The transistors of a robot joint's drive board lose 16 W at full current, and this part leads that heat to the motor's aluminium rear flange. Take the flange's face as height zero and the joint's axis as centre. The transistors cover 40 mm in x and lie between y -34 and -22, on the board's underside at 44.6 mm. A soft pad of 5 W/m K fills the last 1 mm. In between are a brake and an encoder board, both up to Ø80 and ending at 29.6 mm, and a Ø37 ring that ends at 38.1 mm. Brake and encoder board also have three ears each, out to Ø97.5 at 90°, 210° and 330° from x, and standoffs on these run up to the drive board. The smallest flange is Ø103 and can be drilled outside the brake. From transistors to flange the drop may be 35 K. Three joints of each arm have one: 150 a year.

The heat has to go round the brake, so the part is a post with an arm on top, milled from 6061-T6 flat bar.

The post is 6 mm thick and 40 mm wide. Its inner face is at y -41, 1 mm clear of the brake, and its outer corners just stay on the Ø103 flange. The arm reaches inward over the encoder board to a land of 12 x 40 mm at 43.6 mm, under the pad.

At 16 W the pad drops 7 K, the 3 mm neck of the arm 6 K and the post, less its screw holes, 17 K: about 30 K in all, before the contact at the flange.

Two Ø3.4 holes run down the post for long M3 screws into the flange. They are 39.6 mm deep in a 6 mm wall, so they are drilled half from each end.

The part in CadQuery (millimetres):

```python
"""Heat bridge."""

import cadquery as cq

CLEARANCE = {3: 3.4, 4: 4.5, 5: 5.5, 6: 6.6, 8: 9, 10: 11, 12: 13.5, 16: 17.5}  # ISO 273 medium
BOARD = 1.6
ENCODER_RING = 5
BOARD_STANDOFF = 15
BRIDGE_WIDTH, BRIDGE_POST, BRIDGE_LAND, BRIDGE_ARM, BRIDGE_RELIEF = 40, (-47, -41), (-34, -22), 7, 4  # heat bridge: y of its post and of its land under the transistors
BRIDGE_SCREW, BRIDGE_SCREW_X, GAP_PAD = (3, 45), 13, (1, 1.3)  # the pad fitted and free
BRAKE = (80, 21, 9)  # outside, length, N m

BRIDGE_HEIGHT = BRAKE[1] + 1 + ENCODER_RING + 1 + BOARD + BOARD_STANDOFF - GAP_PAD[0]


def bridge_spots():
    return [(side * BRIDGE_SCREW_X, sum(BRIDGE_POST) / 2) for side in (-1, 1)]


def make_heat_bridge():
    """Leads the power stage's heat past brake and encoders to the rear flange: 16 W at 40 A make the transistors about 30 K warmer than the flange, before the contact there."""
    (back, front), (near, far), top = BRIDGE_POST, BRIDGE_LAND, BRIDGE_HEIGHT
    seat = top - BRIDGE_RELIEF
    holes = cq.Workplane("XY").pushPoints(bridge_spots()).circle(CLEARANCE[BRIDGE_SCREW[0]] / 2).extrude(seat)
    return (
        cq.Workplane("YZ")
        .polyline([(back, 0), (front, 0), (front, top - BRIDGE_ARM), (far, top - BRIDGE_ARM), (far, top), (near, top), (near, seat), (back, seat)])
        .close()
        .extrude(BRIDGE_WIDTH / 2, both=True)
        .cut(holes)
    )


result = make_heat_bridge()
```
